- Centres a wheel's gear and plates on two ball bearings, each 19 mm outside, 5 mm wide, with inner rings 12.9 mm across and 1.4 mm between the bearings.
- Datum: the bottom of the gear's counterbore, 22 mm across and 4.2 mm deep. A lip there, with a 17 mm bore, closes the bearing seat.
- Next come plates with 21 mm bores, 8.36 mm thick in all, or 7.94 from thin sheet.
- Last is a 2.66 mm plate with a 16 mm bore, and a recess 21.5 mm across and 0.5 deep in its back.
- A 12 mm end cap is fitted from outside and must pass.
- The screws that clamp the plates must not squeeze the bearings.
- Worst bearing load: 470 N. Bearings are fixed with retaining compound.
- 24 a year.

Everything on this part is round and shares one axis, so it is turned from 6061-T6 bar and anodised. Both bearings sit in one 19.02 mm bore, which leaves play for the compound. At 470 N the seat pressure is only 470 / (19 × 5) = 4.9 MPa, so a wall of just under 1 mm will do.

The seat is 11.5 mm long for a bearing stack of 11.4, so the gear's lip can't squeeze the bearings. At the far end a 0.8 mm shoulder stops the outer ring. Its 14.2 mm opening clears the inner ring and lets the end cap through.

Outside, a 21.97 mm collar fills the gear's counterbore and is trapped there by the first plate. The 20.97 mm pilot ends 0.26 mm below the normal stack. With thin sheet it stands 0.16 mm proud, into the last plate's recess. A 15.97 mm nose centres that plate and, with normal sheet, ends 0.22 mm below its face.

CAD program (build123d, mm):

```python
"""Hub. Pilots the gear and the layers, and holds both bearings in one bore; its nose pilots the outer plate."""

from build123d import *

SLIP = 0.03  # clearance of every pilot
EDGE = 0.3  # lead-in chamfers
PLATE_BORE = 16  # of the outer plate
STACK_BORE = 21  # of the layers behind it
BEARING_W = 5
BEARING_GAP = 1.4
SEAT_SPARE = 0.1  # at the gear's lip, so that the wheel screws can't squeeze the bearings
HUB_L, HUB_LIP = 15, 0.8
HUB_COLLAR_D, HUB_COLLAR_L = 22, 4.2
HUB_MOUTH_D = 14.2
BEARING_SEAT = 19.02  # with play for retaining compound
BEARING_SPAN = 2 * BEARING_W + BEARING_GAP
SEAT_L = BEARING_SPAN + SEAT_SPARE


def half_section(points):
    """The half section of a round piece, from (diameter, z) pairs."""
    with BuildSketch(Plane.XZ) as section:
        with BuildLine():
            Polyline(*[(d / 2, z) for d, z in points], close=True)
        make_face()
    return section.sketch


def rims(part, d, *levels):
    """The circular edges of one diameter at these heights."""
    return [e for e in part.edges().filter_by(GeomType.CIRCLE) if abs(2 * e.radius - d) < 1e-3 and any(abs(e.arc_center.Z - z) < 1e-3 for z in levels)]


collar, pilot, nose = HUB_COLLAR_D - SLIP, STACK_BORE - SLIP, PLATE_BORE - SLIP
lip = SEAT_L + HUB_LIP
with BuildPart() as hub:
    revolve(half_section([(BEARING_SEAT, 0), (collar, 0), (collar, HUB_COLLAR_L), (pilot, HUB_COLLAR_L), (pilot, lip), (nose, lip), (nose, HUB_L), (HUB_MOUTH_D, HUB_L), (HUB_MOUTH_D, SEAT_L), (BEARING_SEAT, SEAT_L)]), Axis.Z)
    chamfer(rims(hub, BEARING_SEAT, 0) + rims(hub, collar, 0) + rims(hub, pilot, lip) + rims(hub, nose, HUB_L), EDGE)

result = hub.part
```
